Four of these carry the sideways load of a film carriage as it climbs a mast. Each rolls in an upright steel channel.

Datum: the inboard face of the roller's bearing, positive outward.

- Bearing 6001 (12 × 28 × 8 mm), held on its stud by a circlip for a 12 mm shaft, 16 mm across; the stud ends at 11.
- Channel: 44 mm between its legs, powder coated, back at 14. The legs begin at −8.
- The roller may float, but must not walk out of the channel, and the stud may never scrape the back.
- Load about 300 N; 5 m/min, starting and stopping all day.
- No grease: film passes close by.
- Total play across the channel: under 1 mm.
- 1,200 a year.

A dry roller on a painted track should spare the paint and slide well when it touches the back, so it is turned from acetal bar. It runs quietly and needs no grease.

The tread is 43.2 mm across, 0.8 less than the channel. It runs from −2 to 13.2, which spreads the 300 N over nearly 13 mm between the chamfers and keeps the roller wholly between the legs.

The outer face stops 0.8 mm short of the channel's back and 2.2 mm beyond the stud. If the carriage drifts sideways, plastic touches first, and the back holds the roller in place.

The bearing presses into a 27.92 mm seat, 0.08 under its size, which suits a plastic that yields. Beyond it a lip with a 24 mm hole stops the bearing and still lets the circlip be fitted from outside.

A chamfer of 1.5 mm keeps the tread's outer edge out of the channel's corners; one of 1 mm breaks the inner edge.

CAD program (OpenSCAD, mm):

```openscad
// Guide roller.

$fn = 96;

SHEET = 3;  // wall of the mast, and of the channel inside it
GRIP = 0.04;  // a steel seat that holds a bearing's outer ring is this much under its size
MAST = 200;
WALL_Y = MAST / 2 - SHEET;
RAIL_W = 50;
TROLLEY_HALF = 56;
ROLLER_PLAY = 0.8;
STUD_COLLAR = 24;
ROLLER_D = RAIL_W - 2 * SHEET - ROLLER_PLAY;

function unit(v) = v / norm(v);

// Half the section of a turned piece. A corner is [diameter, z], or [diameter, z, chamfer].
module profile(corners) {
    n = len(corners);
    spots = [for (c = corners) [c[0] / 2, c[1]]];
    polygon([
        for (k = [0 : n - 1])
            each len(corners[k]) > 2
                ? [for (step = [-1, 1])
                    spots[k] + corners[k][2] * unit(spots[(k + step + n) % n] - spots[k])]
                : [spots[k]]
    ]);
}

face = WALL_Y - SHEET - TROLLEY_HALF - STUD_COLLAR - ROLLER_PLAY;

// takes a bearing ISO 15 6001; the rail's back keeps it from walking off
module roller() {
    rotate_extrude()
        profile([
            [28 - 2 * GRIP, -2, 0.5],
            [ROLLER_D, -2, 1],
            [ROLLER_D, face, 1.5],
            [24, face],
            [24, 8],
            [28 - 2 * GRIP, 8]
        ]);
}

roller();
```
